- Drives the rotor wheel of a small quadcopter from a brushed motor; one per motor, 200,000 a year.
- Datum: the motor's front face, heights along its shaft.
- Shaft: 1.0 mm across, ending at 4.0. From 1.5 to 3.5 it has four raised corners, 1.15 mm across.
- Mating wheel: acetal, 69 teeth, module 0.3, 20° pressure angle, profile shift -0.3 module, at 12.0 mm centres. Its teeth span 1.4 to 3.4 and rise by 0.15 in flight.
- A fixed deck round the shaft has its top at 1.0. Motor and pinion enter together through its 4.6 mm hole. The cover above is at about 6.
- 33,600 rpm and 1.2 mN m; 1.8 mN m at the current limit.
- Dry running, some dust.

The centre distance sets the tooth count: 2 × 12.0 / 0.3 - 69 = 11.

So few teeth are thin at the root. A profile shift of +0.3 answers the wheel's -0.3, keeps the centres at 12.0 mm and thickens the tooth at the pitch circle from 0.42 to 0.49 mm. The tip diameter becomes 4.0 mm, which still passes the 4.6 mm hole.

At the current limit the tooth force is 1.8 / 1.65 = 1.1 N. On a 2 mm face, with a form factor near 0.25, that bends the root at about 7 MPa, which is modest for PA6. Nylon also runs well dry against acetal. At this size and number the gear is moulded, teeth and bore together.

The face is 2.6 mm wide and sits from 1.1 to 3.7. It clears the deck and covers the wheel's full face whether the rotor rests or lifts.

The 0.98 mm bore lets the shaft's corners bite and carry the torque. A chamfer at the lower end leads the shaft in.

The part in OpenSCAD (millimetres):

```openscad
// Pinion. Z = 0 is its lower end, 1.1 above the motor's front face.

$fn = 96;

MODULE = 0.3;
PINION_TEETH = 11;
SHIFT = 0.3;
BACKLASH = 0.1;
MOTOR_SHAFT = 1.0;
PINION_FACE = 2.6;

eps = 0.01;

// Points of the arc, less than a half turn, from p through q to r.
function arc(p, q, r, steps = 12) =
    let (
        b = q - p,
        c = r - p,
        turn = cross(b, c),
        offset = [c.y * (b * b) - b.y * (c * c), b.x * (c * c) - c.x * (b * b)] / (2 * turn),
        centre = p + offset,
        radius = norm(offset),
        first = atan2(-offset.y, -offset.x),
        sweep = sign(turn) * 2 * asin(norm(c) / (2 * radius))
    )
    [for (i = [0:steps])
        let (a = first + sweep * i / steps)
        centre + radius * [cos(a), sin(a)]];

// The involute function of an angle in degrees, in radians.
function involute(a) = tan(a) - a * PI / 180;

// An involute spur outline of 20 degrees, with a tooth on +X.
module toothed(teeth, shift) {
    pitch = MODULE * teeth / 2;
    angle = 20;
    base = pitch * cos(angle);
    tip = pitch + MODULE * (0.9 + shift);
    root = pitch - MODULE * (1.35 - shift);
    thick = MODULE * (PI / 2 + 2 * shift * tan(angle)) - BACKLASH / 2;
    start = max(base, root);
    middle = 0.6 * start + 0.4 * tip;

    function flank(r, side, k) =
        let (
            roll = acos(min(base / r, 1)),
            half = thick / (2 * pitch) + involute(angle) - involute(roll),
            a = 360 * k / teeth + side * half * 180 / PI
        )
        r * [cos(a), sin(a)];

    polygon([
        for (k = [0:teeth - 1])
            each concat(
                [flank(root, -1, k)],
                arc(flank(start, -1, k), flank(middle, -1, k), flank(tip, -1, k)),
                arc(flank(tip, 1, k), flank(middle, 1, k), flank(start, 1, k)),
                [flank(root, 1, k)]
            )
    ]);
}

bore = MOTOR_SHAFT / 2 - 0.01;

difference() {
    linear_extrude(PINION_FACE)
        toothed(PINION_TEETH, SHIFT);
    rotate_extrude()
        polygon([
            [0, -eps],
            [bore + 0.15, -eps],
            [bore + 0.15, 0],
            [bore, 0.3],
            [bore, PINION_FACE + eps],
            [0, PINION_FACE + eps]
        ]);
}
```
